A potted stub antenna, 20 across and 30 high, has to stand upright on the sloping back of an underwater robot. Design the foot that holds it. Two a year.

The foot sits on a flat pad with round ends, 84 x 24, which falls 13 degrees toward the stern. Datum is the middle of the pad, x aft along the slope. The pad has M3 inserts, 5 deep, at x 2 and 32 on the centre line, square to the slope. The antenna's axis meets the foot near x −27. It is glued in. Its 3 mm lead leaves sideways, 10 mm above the antenna's base, and must stay free.

Expect salt water, sun, and knocks when the robot is lifted out.

The job is a 13 degree wedge, a socket and two screw holes in one piece. Powder-printed PA12 makes the tilted socket at no extra cost, and black dye suits the sun.

The base follows the pad, 84 x 24, and is 7 thick, so an M3 x 12 screw fills the 5 mm insert. The upper edge is rounded by 1.5.

The socket leans 13 degrees against the base, which sets the antenna upright. It is 20.4 across, leaving 0.2 mm a side for glue, and 7 deep. Its rim thus ends 1.5 mm below the lead. The boss round it tapers, with a wall of 2 mm at the bottom and 1.6 at the rim, so it is thicker where a knock on the antenna bends it most. At the underside the boss is 25.3 across and overhangs the 24 mm pad by 0.6 mm a side. That does no harm, as the pad stands proud of the robot's back.

The part in FreeCAD (millimetres):

```python
"""Antenna foot."""

import FreeCAD as App
import Part
from FreeCAD import Vector

CLEAR = {3: 3.4, 4: 4.5, 5: 5.5, 6: 6.6}  # clearance holes, ISO 273 medium
ANTENNA_SLOPE = 13
FOOT_L = 84
FOOT_W = 24
FOOT_T = 7
FOOT_SCREWS = (2, 32)
ANTENNA_D = 20
ANTENNA_AT = -27
SOCKET_H = 7
ANTENNA_SEAT = App.Placement(
    Vector(ANTENNA_AT, 0, FOOT_T - 1), App.Rotation(Vector(0, 1, 0), -ANTENNA_SLOPE)
)  # on the foot; the antenna stands upright

r = FOOT_W / 2
x = FOOT_L / 2 - r
outline = Part.Wire([
    Part.LineSegment(Vector(-x, -r, 0), Vector(x, -r, 0)).toShape(),
    Part.Arc(Vector(x, -r, 0), Vector(x + r, 0, 0), Vector(x, r, 0)).toShape(),
    Part.LineSegment(Vector(x, r, 0), Vector(-x, r, 0)).toShape(),
    Part.Arc(Vector(-x, r, 0), Vector(-x - r, 0, 0), Vector(-x, -r, 0)).toShape(),
])
foot = Part.Face(outline).extrude(Vector(0, 0, FOOT_T))
top_edges = [e for e in foot.Edges if abs(e.CenterOfMass.z - FOOT_T) < 1e-4]
foot = foot.makeFillet(1.5, top_edges)

socket = Part.makeCone(ANTENNA_D / 2 + 3, ANTENNA_D / 2 + 1.8, 12 + SOCKET_H, Vector(0, 0, -12))
foot = foot.fuse(socket.transformed(ANTENNA_SEAT.toMatrix()))
below = Part.makeBox(2 * FOOT_L, 2 * FOOT_W, 20, Vector(-FOOT_L, -FOOT_W, -20))
foot = foot.cut(below).removeSplitter()

bore = Part.makeCylinder(ANTENNA_D / 2 + 0.2, 2 * SOCKET_H)
foot = foot.cut(bore.transformed(ANTENNA_SEAT.toMatrix()))
for x in FOOT_SCREWS:
    foot = foot.cut(Part.makeCylinder(CLEAR[3] / 2, FOOT_T + 2, Vector(x, 0, -1)))

result = foot.removeSplitter()
Part.show(result)
```
